A coupling turns at 3,550 rpm between a compressor and its motor, inside a two-piece sheet guard. This bracket holds the guard and closes its compressor end, so that no finger can reach the shaft. 60 a year, for an indoor machine room.

Datum: the compressor's end face, on the shaft's axis; sizes in mm.

- Six M8 screws on a 106 circle, the first at 30° from horizontal, hold the bracket on that face.
- The shaft is 48 in diameter. The coupling's hub starts at 20, and from 85 out the coupling is 150 in diameter, its widest.
- The guard is a tunnel with half-round top and bottom and 30 high straight sides. Inside it is 194 wide at the sides, and reaches 113.5 above and 112 below the axis. It starts 10 behind the datum.
- Two M6 bolts on each side, at axis height, 25 and 115 out, fix it.
- The guard weighs about 3.2 kg, with its centre 170 out.

One folded piece can both close the tunnel and carry it. I cut it from 6 mm mild steel and fold two ears forward, 30 mm wide and 130 mm long, with their outer faces 194 mm apart. The guard's straight sides lie flat on them. At 6 mm the ears are thick enough to be tapped M6, so no nuts are needed inside the guard.

The plate follows the tunnel's shape, 192 mm wide and 222 mm high, and leaves only a narrow gap round its edge. Its 60 mm hole leaves 6 mm round the shaft. Notches beside each ear give the bends 6 mm of relief, so the plate does not tear there.

The guard's weight, 31 N at 170 mm, bends the ears on edge: 5,300 / (2 × 6 × 30² / 6) = 3 MPa. Stiffness and thread depth set the thickness, not strength. Six 9 mm holes take the M8 screws.

CAD program (FreeCAD, mm):

```python
"""Guard bracket."""

import math

import FreeCAD as App
import Part
from FreeCAD import Vector

CLEAR = {4: 4.5, 6: 6.6, 8: 9, 10: 11, 12: 13.5, 16: 17.5, 20: 22}
SEAL_BOLTS = [
    Vector(106 / 2 * math.cos(math.radians(a)), 106 / 2 * math.sin(math.radians(a)), 0)
    for a in range(30, 390, 60)
]
GUARD_R = 100
GUARD_T = 1.5
GUARD_BOLTS = (25, 115)
EAR = 30
EAR_L = 130
EAR_T = 6

r = GUARD_R - 2 * GUARD_T


def rounded_block(width, height, z, radius):
    """Block as deep as an ear, standing at z, with its two bottom Y edges rounded."""
    block = Part.makeBox(width, EAR, height, Vector(-width / 2, -EAR / 2, z))
    edges = [
        e
        for e in block.Edges
        if abs(e.CenterOfMass.z - z) < 1e-6 and abs(e.CenterOfMass.y) < 1e-6
    ]
    return block.makeFillet(radius, edges)


plate_r = r - 1
y = EAR / 2
right_front = Vector(plate_r, -y, 0)
right_back = Vector(plate_r, y, 0)
left_back = Vector(-plate_r, y, 0)
left_front = Vector(-plate_r, -y, 0)
outline = Part.Wire(
    [
        Part.LineSegment(right_front, right_back).toShape(),
        Part.Arc(right_back, Vector(0, y + plate_r, 0), left_back).toShape(),
        Part.LineSegment(left_back, left_front).toShape(),
        Part.Arc(left_front, Vector(0, -y - plate_r, 0), right_front).toShape(),
    ]
)
plate = Part.Face(outline).extrude(Vector(0, 0, EAR_T))

notch_x = 4 * EAR_T + 8
notch_y = EAR + 2 * EAR_T
for x in (-r, r):
    plate = plate.cut(
        Part.makeBox(notch_x, notch_y, EAR_T, Vector(x - notch_x / 2, -notch_y / 2, 0))
    )

inside = rounded_block(2 * (r - EAR_T), EAR_L - EAR_T, EAR_T, EAR_T)
ears = rounded_block(2 * r, EAR_L, 0, 2 * EAR_T).cut(inside)

holes = [Part.makeCylinder(60 / 2, EAR_T)]
holes += [Part.makeCylinder(CLEAR[8] / 2, EAR_T, p) for p in SEAL_BOLTS]
holes += [
    Part.makeCylinder(6 / 2, 2 * GUARD_R, Vector(-GUARD_R, 0, z), Vector(1, 0, 0))
    for z in GUARD_BOLTS
]

result = plate.fuse(ears).removeSplitter().cut(holes)
Part.show(result)
```
